- Purpose: cover the open back of a lifter's electrical cabinet. Fitters take it off to reach batteries and controllers.
- The cabinet's back is 550 mm wide and 488 mm high, with a 28 mm flange down each side and none above or below.
- Datum: the middle of that back, seen from outside.
- The flanges hold M5 threads 258 mm to each side, at heights of -210, 0 and 210 mm. Bending may shift them by half a millimetre.
- An M6 earth stud goes through the door, 200 mm to the right and 60 mm up.
- A charger and two motor controllers inside need air from below and an outlet above. A finger must not get in.
- No load but its own weight. Dry hall, ten a year.

Nothing loads this door, so a flat sheet of 1.5 mm DC01 is enough. It measures 540 x 480 mm. That covers 23 mm of each side flange and stays 5 mm inside the cabinet's sides, so no edge stands proud.

Six screws hold it. Their holes are 6.6 mm for M5, which gives 0.8 mm of float each way and absorbs the flanges' bending error.

Air enters through twelve slots 170 mm below the middle and leaves through twelve more 170 mm above it. Each is 90 x 5 mm, too narrow for a finger, and together they open about 107 cm².

Outline, slots and holes come from one laser program, with no bending. The cut edges are brushed to 0.3 mm and the sheet is powder coated. A bare spot at the stud keeps the earth contact.

The model, in build123d:

```python
"""Cabinet door."""

from build123d import *

SIDES = (-1, 1)
CLEARANCE = {3: 3.4, 4: 4.5, 5: 5.5, 6: 6.6, 8: 9, 10: 11, 12: 13.5}  # ISO 273
EDGE_BREAK = 0.3  # brushed onto the cut edges of sheets that are too large for the tumbler
WIDTH = 550
DOOR_W, DOOR_H, DOOR_T = 540, 480, 1.5
DOOR_SCREWS = [(s * (WIDTH / 2 - 17), k * 210) for s in SIDES for k in (-1, 0, 1)]
VENT_L = 90
VENT_W = 5
VENT_PITCH = 14
VENT_Z = 170
DOOR_EARTH = (200, 60)


def break_edges(sheet, t):
    """Breaks both edges of every cut face of a sheet t thick."""
    across = sheet.edges().filter_by(lambda edge: abs(edge.length - t) < 0.001)
    cut = sheet.faces().filter_by(lambda face: any(edge in across for edge in face.edges()))
    chamfer([edge for face in cut for edge in face.edges() if edge not in across], EDGE_BREAK)


brushed = True

with BuildPart() as door:
    with BuildSketch():
        RectangleRounded(DOOR_W, DOOR_H, 6)
        with Locations(*DOOR_SCREWS, DOOR_EARTH):
            Circle(CLEARANCE[6] / 2, mode=Mode.SUBTRACT)
        with Locations((0, -VENT_Z), (0, VENT_Z)), GridLocations(VENT_L + 20, VENT_PITCH, 3, 4):
            SlotOverall(VENT_L, VENT_W, mode=Mode.SUBTRACT)
    extrude(amount=DOOR_T)
    if brushed:
        break_edges(door, DOOR_T)

result = door.part
```
